- Job: ties the two side plates of a stair climber's track frame together and takes the thrust of the actuator that tilts its platform.
- Datum: y forward from the platform hinge, z above the floor, x from the machine's middle.
- Side plates: inner faces at x = ±215. The member's centre is at y = 86, z = 82.
- Welded lugs hang from it: a pair at x = ±16.5 to ±24.5 for the actuator pin (y = 205, z = 40), and one at each x = ±124 to ±132 for the support arm (y = 175, z = 39).
- Load: 12 kN at the actuator pin, its line turning from 15° to 73° above horizontal.
- Below, the folded support arm reaches z = 62. At the end of its swing a lever at x = 145 to 155 hooks round the front upper corner, leaving a hollow of radius 12 about y = 105, z = 90.
- Two cable clips sit on top, with M5 screws at x = ±150, y = 71.5.
- Damp stairwells; 600 a year.

The thrust both bends and twists this member, so I use a closed section: 50 x 35 x 5 hollow steel, sawn to 430.

Bending is worst with the thrust at about 52°. Taken as simply supported, the vertical part then gives 4.73 kN x 194.5 / 7,230 mm³ = 127 MPa, and the horizontal part adds 78. The steepest thrust twists the most: its line passes 126 mm from the beam's centre, so each half carries 756 N m of torsion: 56 MPa in shear. S355 covers both together.

The 35 height runs from z = 64.5 to 99.5, above the folded arm. The section's rounded corner leaves about 2.5 mm inside the lever's hollow.

The 5 mm wall also takes the clips' M5 threads directly, so the only work after sawing is two tapped holes. The actuator's two lugs are welded on and reamed as a pair while the beam is still loose. Zinc plating protects it. The side plates close the tube's ends, so both clip holes are plugged while the welded frame is plated: acid let in there would not drain fully, and would rust the tube from within.

CAD program (OpenSCAD, mm):

```openscad
// Cross beam. The origin is its middle, 86 forward of the hinge and 82 above the floor; x runs forward, y up and z along the beam (the brief's y, z and x).

$fn = 96;

SIDE_X = 215;
CROSS_BEAM = [50, 35, 5];
MID_BEAM_AT = [86, 82];
P_CLIP_SCREW = 12.5;
BEAM_CLIP_AT = [150, 84];  // on the cross beam: they keep the motors' cables behind the support arm's lever
SIDES = [1, -1];
eps = 0.01;


// A plain hole, down from the origin.
module drill(d, depth) {
    translate([0, 0, -depth - eps])
        cylinder(d = d, h = depth + 2 * eps);
}

module rounded_rectangle(w, h, r) {
    offset(r = r)
        square([w - 2 * r, h - 2 * r], center = true);
}

// Stock hollow section (wide, high, wall), its middle at the origin.
module box_tube(section, length) {
    w = section[0];
    h = section[1];
    wall = section[2];
    linear_extrude(height = length, center = true)
        difference() {
            rounded_rectangle(w, h, wall + 1);
            rounded_rectangle(w - 2 * wall, h - 2 * wall, 1);
        }
}


difference() {
    box_tube(CROSS_BEAM, 2 * SIDE_X);
    for (s = SIDES)
        translate([BEAM_CLIP_AT[1] - P_CLIP_SCREW - MID_BEAM_AT[0], CROSS_BEAM[1] / 2, s * BEAM_CLIP_AT[0]])
            rotate([-90, 0, 0])
                drill(5, CROSS_BEAM[2]);
}
```
